We need a battery cover for the belly of a toy quadcopter. A child opens it without tools: press, slide 4 mm to the tail, swing up. It must stay on the craft, and a push from the battery must not open it.

Datum: middle of the body, x to the nose, z out of the belly; the skin is z 13.08 to 14. The opening runs from x −15.4 to 34.6 and is 27.4 wide. The cell's top is at z 10.8, 25 wide; a 3 mm foam pad goes between. Its leads leave at the tail, in the middle, 7.2 wide.

The shell offers, on both sides: a pocket at the tail from x −21.9 and from y 9 to 15.5, floor z 9.9, with a ledge over y 15.5 to 16.8 and a drop-in gap at x −19.8; between this gap and the hinge's place at x −17.2, a neck down to z 12.55, 0.3 mm too low for a 1.9 mm pin, which has to snap through; on the pocket's floor a keeper at y 10.8 to 12.9, up to z 10.7, that stops the open cover from sliding forward; a notch at x 2.3 to 7.7 to y 15.3, with a ledge on to x 11.7. Between the pockets the opening runs on as a round recess to x −30.9, 20.7 wide at the skin, floor z 8.5, so that the cover can slide back. The front wall, 0.92 thick, has a window 14.6 wide up to z 12.45.

Outside, accessories of 10 g slide into a T-groove 9 x 1.2 mm, throat 5.4. Yearly: 100,000.

The cover has to flex at one end and pivot at the other, so I mould it in one piece from ABS. The plate is 1.2 mm thick and 49.5 x 26.9 mm, with 0.25 mm of room at each side.

At the tail, two 1.9 mm pins on round knuckles sit under the ledges. They slide with the cover, then serve as its hinge. Two side tabs lie under their own ledges until the 4 mm slide brings them into the notches. At the nose a 14 mm wide tongue passes through the window, and its square hook overlaps the wall by 0.55 mm. A square face does not cam open when the cell pushes; only a press on the thumb ring lowers it.

The accessory rail stands on the plate, open toward the tail, with a small ramp as a catch. Windows through the plate let the mould form the undersides of its lips without slides. A notch at the tail clears the leads.

The part in FreeCAD (millimetres):

```python
"""Hatch."""

import math
import FreeCAD as App
import Part
from FreeCAD import Vector

WALL = 0.92
BELLY = 14
BAY_TO = 34.6
BAY_W = 27.4
CELL_STOPS, LEAD_WAY = (-13.6, 30.9), 7.2  # the flat end walls for a 43 x 25 x 8 cell, and the way for its leads
HATCH_T, HATCH_GAP, HATCH_SLIDE = 1.2, 0.25, 4
HATCH_END, HATCH_SIDE, HATCH_UNDER = BAY_TO - HATCH_GAP - 0.05, BAY_W / 2 - HATCH_GAP, BELLY - HATCH_T
NOTCH_X = 5
NOTCH_L = 5.4
NOTCH_Y = 15.3
TAB_FROM, TAB_L, TAB_Z = NOTCH_X - NOTCH_L / 2 + HATCH_SLIDE + 0.15, 5, 11.75
HINGE_X, HINGE_Z, KNUCKLE_R, KNUCKLE_Y, KNUCKLE_FRONT = -13.2, 12, 2, 15.3, 1
POCKET_FROM = -21.9
PIN_D = 1.9
PIN_Y = 16.6
HEEL_Y, HEEL_Z = (10.8, 13.2), 10.85  # the heels pass their keepers only while the hatch lies flat
LATCH_W, LATCH_ROOT, LATCH_TIP, LATCH_Z, LATCH_T, CATCH = 14, 22.3, 37.3, 11.35, 1, 0.55  # a square hook behind the bay's front wall
RAIL_FROM, RAIL_TO, RAIL_IN, RAIL_OUT, RAIL_H = 5.5, 22, 2.7, 6, 2.3
THUMB_X, THUMB_D, DIMPLE_X = 28, 8.5, 1
CELL_W = 25


def block(x0, x1, y0, y1, z0, z1):
    """A box between the given faces."""
    return Part.makeBox(x1 - x0, abs(y1 - y0), z1 - z0, Vector(x0, min(y0, y1), z0))


def post(d, y0, y1):
    """A round boss on the hinge's axis, d across."""
    pin = Part.makeCylinder(d / 2, y1 - y0)
    pin.Placement = App.Placement(Vector(HINGE_X, y0, HINGE_Z), App.Rotation(Vector(1, 0, 0), -90))
    return pin


def prism(points, y0, y1):
    """A profile of (x, z) points, extruded from y0 to y1."""
    corners = [Vector(x, y0, z) for x, z in points]
    return Part.Face(Part.makePolygon(corners + corners[:1])).extrude(Vector(0, y1 - y0, 0))


def rail_windows():
    """Slots through the hatch under the lips of its rail, which is open toward the tail and closed at the nose."""
    return [block(RAIL_FROM, RAIL_TO - 1, side * RAIL_IN, side * (RAIL_OUT - 1.5), HATCH_UNDER - 1, BELLY + RAIL_H - 1.1)
            for side in (1, -1)]


def make_plate():
    """The flat of the hatch; its rear edge is rounded about the hinge."""
    r = KNUCKLE_R + 0.05
    low, high = math.asin((HATCH_UNDER - HINGE_Z) / r), math.asin((BELLY - HINGE_Z) / r)
    start, middle, end = [Vector(HINGE_X - r * math.cos(a), -HATCH_SIDE, HINGE_Z + r * math.sin(a))
                          for a in (low, (low + high) / 2, high)]
    rear = Part.Arc(start, middle, end).toShape()
    rest = Part.makePolygon([end, Vector(HATCH_END, -HATCH_SIDE, BELLY), Vector(HATCH_END, -HATCH_SIDE, HATCH_UNDER), start])
    return Part.Face(Part.Wire([rear] + rest.Edges)).extrude(Vector(0, 2 * HATCH_SIDE, 0))


def make_hatch():
    hook, top = BAY_TO + WALL + 0.1, LATCH_Z + LATCH_T

    # pin, knuckle, heel, rib, tab and rail of one side
    pin = post(PIN_D, KNUCKLE_Y - 1, PIN_Y)
    pin = pin.makeChamfer(0.2, [e for e in pin.Edges if e.CenterOfMass.y > PIN_Y - 0.01])
    knuckle = post(2 * KNUCKLE_R - 0.04, HEEL_Y[0], KNUCKLE_Y)
    knuckle = knuckle.cut(block(HINGE_X + KNUCKLE_FRONT, 0, 0, PIN_Y, 0, BELLY))
    knuckle = knuckle.cut(block(POCKET_FROM, 0, 0, HEEL_Y[1], 0, HEEL_Z))
    knuckle = knuckle.cut(block(CELL_STOPS[0] - 0.1, 0, 0, HEEL_Y[1], 0, HATCH_UNDER))
    front = block(HINGE_X, HINGE_X + KNUCKLE_FRONT, HEEL_Y[1], KNUCKLE_Y, HINGE_Z + 0.5, BELLY)
    # the rib lies beside the cell
    rib = prism([(HINGE_X, TAB_Z), (TAB_FROM + TAB_L, TAB_Z), (LATCH_ROOT - 2, HATCH_UNDER), (HINGE_X, HATCH_UNDER)],
                CELL_W / 2, HATCH_SIDE)
    tab = prism([(TAB_FROM, TAB_Z), (TAB_FROM + TAB_L, TAB_Z), (TAB_FROM + TAB_L, TAB_Z + 0.8),
                 (TAB_FROM + TAB_L - 1, TAB_Z + HATCH_T), (TAB_FROM, TAB_Z + HATCH_T)],
                CELL_W / 2, NOTCH_Y - 0.2)
    rail = block(RAIL_FROM, RAIL_TO, RAIL_IN, RAIL_OUT, BELLY, BELLY + RAIL_H)
    edge = [pin, knuckle, front, rib, tab, rail]
    edge += [part.mirror(Vector(0, 0, 0), Vector(0, 1, 0)) for part in edge]

    # the ramp behind which an accessory catches on the rail
    ramp = prism([(14, BELLY), (21, BELLY), (20.3, BELLY + 0.7), (19, BELLY + 0.7)], -1.7, 1.7)
    # latch: a tongue under the bay's front wall, and a square hook with a lead-in of 30 degrees
    latch = prism([(HATCH_END - 2, HATCH_UNDER), (HATCH_END - 0.4, LATCH_Z), (LATCH_TIP, LATCH_Z), (LATCH_TIP, top - 0.1),
                   (hook + 0.4, top + 0.1 + CATCH), (hook, top + 0.1 + CATCH), (hook, top), (HATCH_END, top),
                   (HATCH_END, HATCH_UNDER)], -LATCH_W / 2, LATCH_W / 2)
    # thumb ring
    ring = Part.makeCylinder(THUMB_D / 2, 0.5, Vector(THUMB_X, 0, BELLY))
    ring = ring.cut(Part.makeCylinder(THUMB_D / 2 - 1, 0.5, Vector(THUMB_X, 0, BELLY)))
    hatch = make_plate().multiFuse(edge + [ramp, latch, ring])

    for window in rail_windows():
        hatch = hatch.cut(window)
    # a shallow dimple, out of an accessory's way
    dimple = Part.makeCone(1.1 - 0.25 * math.tan(math.radians(30)), 1.1, 0.25, Vector(DIMPLE_X, 0, BELLY - 0.25))
    hatch = hatch.cut(dimple)
    # notch for the cell's leads
    notch = block(-14 - 5, -14 + 5, -LEAD_WAY / 2, LEAD_WAY / 2, HATCH_UNDER - 1, HATCH_UNDER + 3)
    notch = notch.makeFillet(1, [e for e in notch.Edges if e.BoundBox.ZLength > 1])
    return hatch.cut(notch).removeSplitter()


result = make_hatch()
Part.show(result)
```
